A plate electrode inside a buffer chamber needs one part that holds it, brings current through the wall and keeps the liquid in. The instrument transfers proteins from gels and has four such electrodes, two of them positive.

Measure z from the plate's face toward the gel, outward through the wall. The plate is titanium, 0.8 mm thick, with a 5.1 mm hole; the two positive plates are coated with platinum. The plastic wall behind it has a recess 12.4 mm across with its floor at z = 2.3. In that floor is a pocket 8.8 mm across, down to z = 3.5, for an O-ring of 5 x 1.5 mm. A 5.2 mm bore goes on to the outer face at z = 7.5.

Outside follow a 1 mm washer, an M5 nut of 4.7 mm, a cable lug of 0.8 mm and a second such nut.

Current is up to 2 A at 24 V, and the buffer is salty and reaches 65 °C. Plan for 8,000 a year.

I turn the stud from titanium grade 2. It welds to the titanium plate, and it survives at the positive pole, where brass or steel would dissolve in salty buffer. There it relies on the plate's platinum, which passes the current into the buffer and so keeps the bare titanium well below the voltage at which salt breaks down its oxide film.

A collar 12 mm across and 1.5 mm thick does three jobs. It fills the space between the plate's back at 0.8 mm and the recess floor at 2.3 mm, so the nut pulls it down to a hard stop. It holds the plate square for welding. And it closes the O-ring's pocket with a rim 1.6 mm wide, squeezing the ring from 1.5 to 1.2 mm, or 20%. Because the ring seals behind the collar, the weld needn't be tight.

The shank is 5 mm across, for the M5 thread. At 2 A its threaded section of 14.2 mm² carries only 0.14 A/mm².

Washer, nuts and lug end at 7.5 + 1 + 4.7 + 0.8 + 4.7 = 18.7 mm. A length of 20 mm lets the end stand 1.3 mm proud, with a 0.5 mm chamfer to start the nuts.

The model, in CadQuery:

```python
"""Electrode stud. Its collar sets the plate square for welding and bears on the O-ring, so the weld needn't be tight."""

import cadquery as cq

STACK_ROOM = (92, 82)
ELECTRODE = (*STACK_ROOM, 0.8)
STUD_D = 5
STUD_L = 20
STUD_COLLAR = (12, 1.5)
CHAMFER = 0.5

stud = cq.Workplane("XY").circle(STUD_D / 2).extrude(STUD_L).faces(">Z").edges().chamfer(CHAMFER)
collar = cq.Workplane("XY", origin=(0, 0, ELECTRODE[2])).circle(STUD_COLLAR[0] / 2).extrude(STUD_COLLAR[1])

result = stud.union(collar)
```
